An obstacle scanner must be held at each of the four corners of a driverless truck, 600 a year; the front two stand on their seats, and the rear two hang upside down from theirs. It is 96 mm high and is held 8 clear of the seat, so it reaches 104 from it; its round head starts 48 from the seat, and the head's axis lies 31 in front of the scanner's flat back. It sees 270°, with the blind quarter centred on the back. Two M4 threads enter the back, 40 apart and 30 from the seat, and its cable leaves between them. The flat steel seat has two M6 threads, 32 apart, in a line 28 behind the scanner's back. Expect knocks of 200 N from behind at head height.

An angle does the whole job: a foot on the seat and an upright against the scanner's back. It is S355, 5 thick, laser-cut and bent once to an inside radius of 7.

The width is set by the view. The blind quarter is 2 × 31 = 62 wide at the scanner's back, so the upright is 56 and never shows up as an obstacle. It rises to 100, so most knocks from behind meet steel before the head.

A window 22 wide, from 24 to 70 up, lets the cable out. The weakest section is beside it, through the M4 holes, where 25 of width is left: 200 × 70 / (25 × 5² / 6) = 134 MPa, against 355.

The foot is 42 long, which leaves 10.7 of steel behind the M6 holes.

CAD program (CadQuery, mm):

```python
"""Scanner bracket. The scanner's back lies on x = 0."""

import cadquery as cq

CLEAR = {4: 4.5, 6: 6.6}  # clearance holes
BRACKET_T = 5
SCANNER_FOOT_SCREWS, SCANNER_BACK_SCREWS = ((-28, -16), (-28, 16)), ((-20, 30), (20, 30))
BEND_R = 7  # inside radius
OUTER_R = BEND_R + BRACKET_T

bracket = (
    cq.Workplane("XZ")
    .moveTo(-42, 0)
    .lineTo(-OUTER_R, 0)
    .tangentArcPoint((0, OUTER_R), relative=False)
    .lineTo(0, 100)
    .lineTo(-BRACKET_T, 100)
    .lineTo(-BRACKET_T, OUTER_R)
    .tangentArcPoint((-OUTER_R, BRACKET_T), relative=False)
    .lineTo(-42, BRACKET_T)
    .close()
    .extrude(28, both=True)
)

foot_holes = cq.Workplane("XY").pushPoints(SCANNER_FOOT_SCREWS).circle(CLEAR[6] / 2).extrude(BRACKET_T)
back_holes = cq.Workplane("YZ").pushPoints(SCANNER_BACK_SCREWS).circle(CLEAR[4] / 2).extrude(-BRACKET_T)
window = cq.Workplane("YZ").center(0, (24 + 70) / 2).rect(22, 70 - 24).extrude(-BRACKET_T)

result = bracket.cut(foot_holes).cut(back_holes).cut(window)
```
